- Carries the inner magnets of a magnetic coupling and closes their field on the inside.
- Datum: the face of a ball bearing's inner ring, 10 mm bore and 12.9 outside, which the core must press on without touching the outer ring. Distances run away from it.
- Shaft: 8 mm stub, ending at 11 mm. A 2 × 2 × 8 key is centred at 6 mm and stands 0.8 proud. An M4 screw with a 12 mm washer enters the stub's end.
- Ten arc magnets form a ring 19 mm inside and 26.4 outside, from 8 to 25 mm. They are bonded on one by one.
- A closed can, 27.7 mm inside, has its floor at 25.8 mm.
- Torque: up to 3 N m when the coupling slips; 2,300 r/min, in oil.
- 350 pieces a year.

The field has to return through this part, so it is plain carbon steel, C45; the oil keeps rust off. The magnets sit on an 18.96 mm seat. They need a stop, but steel across their ends would short the poles, so the shoulder is only 21 mm across and covers 1 mm of their 3.7 mm height.

The can's floor is close, so the screw sinks into a 15.5 mm pocket. That leaves 1.7 mm of steel under the magnets. The pocket's floor lies 0.5 mm beyond the stub's end, which makes the screw clamp the core against the bearing. A 12.5 mm boss touches the inner ring only.

At 3 N m the key carries 3 / 0.004 = 750 N. On 6 × 0.8 mm of flank that is 156 MPa, which C45 bears. Seat and bore are turned in one chucking to run true, and the keyway is broached.

The part in CadQuery (millimetres):

```python
"""Magnet core, turned about Z. The bearing's face, the datum, is at z = -11.5, and distances from it run toward -Z."""

import cadquery as cq

SLIP = 0.04  # off the shaft of a pilot or a glued seat
LEAD = 0.3  # lead-in chamfer
MAGNET_L = 16
INNER_MAGNET_L = 17
MAGNET_FRONT_AT = -20.5
MAGNET_AT = MAGNET_FRONT_AT - MAGNET_L
INNER_MAGNET_D = (19, 26.4)
CORE_POCKET_D, CORE_SEAT_AT = 15.5, -23
CORE_SHOULDER_D, CORE_SHOULDER_T, CORE_SHOULDER_AT = 21, 1, MAGNET_AT + INNER_MAGNET_L  # low, for steel across the magnets' ends would short their poles
OUTPUT_BEARINGS_AT = (-11.5, 8)
OUTPUT_SHOULDER_D = 12.5
STUB_D = 8
KEY_W = 2
KEYWAY_R = STUB_D / 2 + 1


seat, front = INNER_MAGNET_D[0] - SLIP, CORE_SHOULDER_AT + CORE_SHOULDER_T
core = (
    cq.Workplane("XZ")
    .polyline([
        (CORE_POCKET_D / 2, MAGNET_AT),
        (seat / 2 - LEAD, MAGNET_AT),
        (seat / 2, MAGNET_AT + LEAD),
        (seat / 2, CORE_SHOULDER_AT),
        (CORE_SHOULDER_D / 2, CORE_SHOULDER_AT),
        (CORE_SHOULDER_D / 2, front),
        (OUTPUT_SHOULDER_D / 2, front),
        (OUTPUT_SHOULDER_D / 2, OUTPUT_BEARINGS_AT[0]),
        (STUB_D / 2 + LEAD, OUTPUT_BEARINGS_AT[0]),
        (STUB_D / 2, OUTPUT_BEARINGS_AT[0] - LEAD),
        (STUB_D / 2, CORE_SEAT_AT),
        (CORE_POCKET_D / 2, CORE_SEAT_AT),
    ])
    .close()
    .revolve(360, (0, 0), (0, 1))
)
keyway = (
    cq.Workplane("XY", origin=(0, 0, CORE_SEAT_AT))
    .box(KEYWAY_R, KEY_W, 20, centered=(False, True, False))
)

result = core.cut(keyway)
```
